Needed: the rotor of a small vane pump section, carrying twelve vanes. It turns clockwise as seen from the shaft end, at up to 1,500 rpm.

- Shaft: involute spline, 20 teeth, module 1, 20°, profile shift 0.5, 22 mm across the tips; the rotor slides on and floats. Torque 90 N m.
- Cam ring: width 27.00 ±0.005 mm, smallest radius 29. Side play 0.02 to 0.04.
- Vanes: 1.975 thick and 10.5 high; the foot moves between radius 18.5 and 21.5. Under each vane's middle a block of the same thickness rests in the slot's root.
- Plates on both sides have ring grooves at radius 24 with oil at 172 bar. This oil must reach the middle of every vane.
- The rest of each foot must have the pressure of the pocket behind its vane.
- Oil pressure bends the rotor oval twice a turn.

Slots and spline need hard flanks, while the ring of metal between them bends twice a turn. Case-hardening steel 20MnCr5 gives a hard skin on a tough core. The rotor is turned, broached, slotted and drilled, then hardened and ground to 26.97 ±0.005 mm. The slots are cut with stock and also ground after hardening, to 2.00 ±0.005 mm: the vanes have only 0.025 mm of play in them, and hardening can distort a slot by more.

Its radius of 28.5 mm clears the ring by 0.5 mm. The slots are 2.00 mm wide and end in 3 mm round holes at radius 18. About 5 mm of metal remains down to the spline, whose roots are fully round to lower the bending stress.

A second 3 mm hole through each slot, at radius 24, meets the plates' grooves and carries their oil to the vane's middle.

Four 2 mm drillings run to each slot's root from the rim, where they start 22° behind the slot and so in the trailing pocket. They enter at a slant, so each has a spot face on which the drill starts square. Conical lead-ins at both ends help the rotor on to the shaft.

The model, in CadQuery:

```python
"""Rear rotor."""

import cadquery as cq
from math import acos, cos, degrees, pi, radians, sin, tan

HAND, WIDTH, MINOR = -1, 27, 29
TEETH, SLOT, ROOT_R, FEED_R, HOLE, BALANCE, SIDE_PLAY = 20, 2, 18, 24, 3, 2, 0.03
VANES = 12
ROTOR_GAP = 0.5
BALANCE_HOLES = 4
BALANCE_ANGLE = 22
SPOT_RIM, SPOT_DEPTH = 0.5, 1.5  # spot faces, on which those drillings start square
LEAD_H = 0.9
MODULE, FLANK_ANGLE, SHIFT, BACKLASH = 1, 20, 0.5, 0.08  # involute splines on the ISO 53 basic rack, tips ground short, side fit
HUB_TEETH = SHIFT - 0.75, SHIFT + 0.6  # inner and outer end of the flanks, in modules from the pitch circle
HUB_LEAD = 0.5  # a rotor's lead-ins start so far outside its flanks, beyond the round roots


def polar(r, angle):
    return r * cos(radians(angle)), r * sin(radians(angle))


def spline_radii(teeth, form):
    return [MODULE * (teeth / 2 + height) for height in form]


def spline_flanks(teeth, play):
    """The involute flanks, in order round the spline; a hub's stand off by its play."""
    pitch, tooth = MODULE * teeth / 2, MODULE * (pi / 2 + 2 * SHIFT * tan(radians(FLANK_ANGLE)))
    root, tip = spline_radii(teeth, HUB_TEETH)

    def involute(r):
        angle = acos(min(pitch * cos(radians(FLANK_ANGLE)) / r, 1))
        return tan(angle) - angle
    radii = root, (root + tip) / 2, tip
    halves = [(r, degrees((tooth + play) / (2 * pitch) + involute(pitch) - involute(r))) for r in radii]
    return [[polar(r, 360 * i / teeth + side * half) for r, half in halves[::-side]] for i in range(teeth) for side in (-1, 1)]


def spline_section(teeth, play):
    """A hub's roots are fully round, since the oil bends the rotor oval twice a turn."""
    flanks = spline_flanks(teeth, play)
    section = cq.Workplane("XY").moveTo(*flanks[-1][-1])
    for rising, falling in zip(flanks[::2], flanks[1::2]):
        section = (
            section.lineTo(*rising[0])
            .threePointArc(rising[1], rising[2])
            .tangentArcPoint(falling[0], relative=False)
            .threePointArc(falling[1], falling[2])
        )
    return section.close()


def balance_holes():
    """Mouth and end of each drilling from the pocket behind a vane to the root of its slot."""
    levels = [WIDTH * (i + 0.5) / BALANCE_HOLES for i in range(BALANCE_HOLES)]
    return [(cq.Vector(*polar(MINOR - ROTOR_GAP, -HAND * BALANCE_ANGLE), z), cq.Vector(ROOT_R, 0, z)) for z in levels]


width, (minor, major) = WIDTH - SIDE_PLAY, spline_radii(TEETH, HUB_TEETH)

slot = (
    cq.Workplane("XY")
    .box(MINOR - ROOT_R, SLOT, width, centered=(False, True, False))
    .translate((ROOT_R, 0, 0))
    .union(cq.Workplane("XY").pushPoints([(ROOT_R, 0), (FEED_R, 0)]).circle(HOLE / 2).extrude(width))
)
for mouth, end in balance_holes():
    start = cq.Plane(origin=mouth, xDir=(0, 0, 1), normal=end - mouth)
    slot = (
        slot.union(cq.Workplane(start).circle(BALANCE / 2).extrude((end - mouth).Length))
        .union(cq.Workplane(start).circle(BALANCE / 2 + SPOT_RIM).extrude(SPOT_DEPTH, both=True))
    )

wheel = (
    cq.Workplane("XY")
    .circle(MINOR - ROTOR_GAP)
    .extrude(width)
    .cut(spline_section(TEETH, BACKLASH).extrude(width))
)
for z, direction in ((0, 1), (width, -1)):  # lead-ins for the shaft
    lead = cq.Solid.makeCone(
        major + HUB_LEAD, minor - 0.2, LEAD_H, pnt=cq.Vector(0, 0, z), dir=cq.Vector(0, 0, direction)
    )
    wheel = wheel.cut(cq.Workplane(obj=lead))
for i in range(VANES):
    wheel = wheel.cut(slot.rotate((0, 0, 0), (0, 0, 1), 360 * i / VANES))

result = wheel
```
